- Floor, front and roof of a sealed connector box behind a robot's base.
- It closes over a U-shaped sheet that forms back and sides: 380 mm wide outside, 274 mm high, 227 mm deep at the foot and 158 mm at the top, with side edges leaning back 14° from foot to top. At the foot the box may stand out 250 mm.
- A removable panel, 268 mm (up) x 376 mm, lies on the front over a gasket. Its twelve M5 screws sit 120 mm above and below its centre at 0, ±86 and ±172 mm across, and at mid-height at ±172 mm.
- Through the front a fitter must pass a 160 x 130 mm circuit board and a 90 mm square cable gland, and work with both hands.
- The panel carries 3 kg of air fittings.
- Sealing: IP65. Quantity: 1,500 a year.

One strip of 5 mm mild steel, folded twice, makes floor, front and roof. That leaves no seam along the front's top and bottom edges, where spatter and water land. The remaining joints, against the back and sides, are open to the torch and are seam welded.

The floor is 230 mm deep and the roof 160, which follows the 14° lean. The front is 288 mm long between corners. With a 5 mm inside bend radius its flat part just holds the 268 mm panel, so the gasket never lies on a bend.

The opening is 212 x 316 mm. Board, gland and hands go through, and 28 to 30 mm of frame remain under the panel's edge for the gasket.

The panel's screws go into twelve M5 threads cut straight into the sheet. At 5 mm they have a full diameter of thread, and no loose nuts fall into the box. The threads open into the box, where the gasket cannot stop water that creeps in under a screw's head, so the screws get liquid sealant each time the panel is put on. Powder coat follows the welding, with the threads masked.

CAD program (OpenSCAD, mm):

```openscad
// Box hood.

$fn = 96;

BOX_DEPTH = 230;
BOX_WIDTH = 380;
BOX_HEIGHT = 279;
BOX_SLOPE = 14;
PANEL_T = 5;
PANEL_WINDOW = [212, 316];
PANEL_MIDDLE = 146;
PANEL_THREAD = 5;
BOX_LEAN = tan(BOX_SLOPE);
eps = 0.1;

// Section of the bent sheet, open at x = 0; the inner bend radius is PANEL_T.
module section() {
    run_out = 4 * PANEL_T;
    difference() {
        offset(r = 2 * PANEL_T) bend_centres(run_out);
        offset(r = PANEL_T) bend_centres(run_out);
        translate([0, -PANEL_T])
            square([2 * run_out, BOX_HEIGHT + 2 * PANEL_T]);
    }
}

// The middle line of the sheet, drawn in to the centres of its bends.
module bend_centres(run_out) {
    offset(delta = -1.5 * PANEL_T)
        polygon([
            [run_out, 0],
            [-BOX_DEPTH, 0],
            [BOX_HEIGHT * BOX_LEAN - BOX_DEPTH, BOX_HEIGHT],
            [run_out, BOX_HEIGHT]
        ]);
}

// Bent sheet: the middle line of its section lies in xz, its width along y.
module fold() {
    rotate([90, 0, 0])
        linear_extrude(BOX_WIDTH, center = true)
            section();
}

// The outer face of the sloping leg; x runs along it from the leg's first corner.
module hood_face() {
    translate([-BOX_DEPTH, 0, 0])
        rotate([0, BOX_SLOPE - 90, 0])
            translate([0, 0, PANEL_T / 2])
                children();
}

module window() {
    translate([PANEL_MIDDLE, 0, -PANEL_T / 2])
        cube([PANEL_WINDOW[0], PANEL_WINDOW[1], PANEL_T + 2 * eps], center = true);
}

module panel_threads() {
    for (x = [-120, 0, 120], y = [-172 : (x == 0 ? 344 : 86) : 172])
        translate([PANEL_MIDDLE + x, y, -PANEL_T - 2])
            cylinder(d = PANEL_THREAD, h = PANEL_T + 2 + eps);
}

difference() {
    fold();
    hood_face() {
        window();
        panel_threads();
    }
}
```
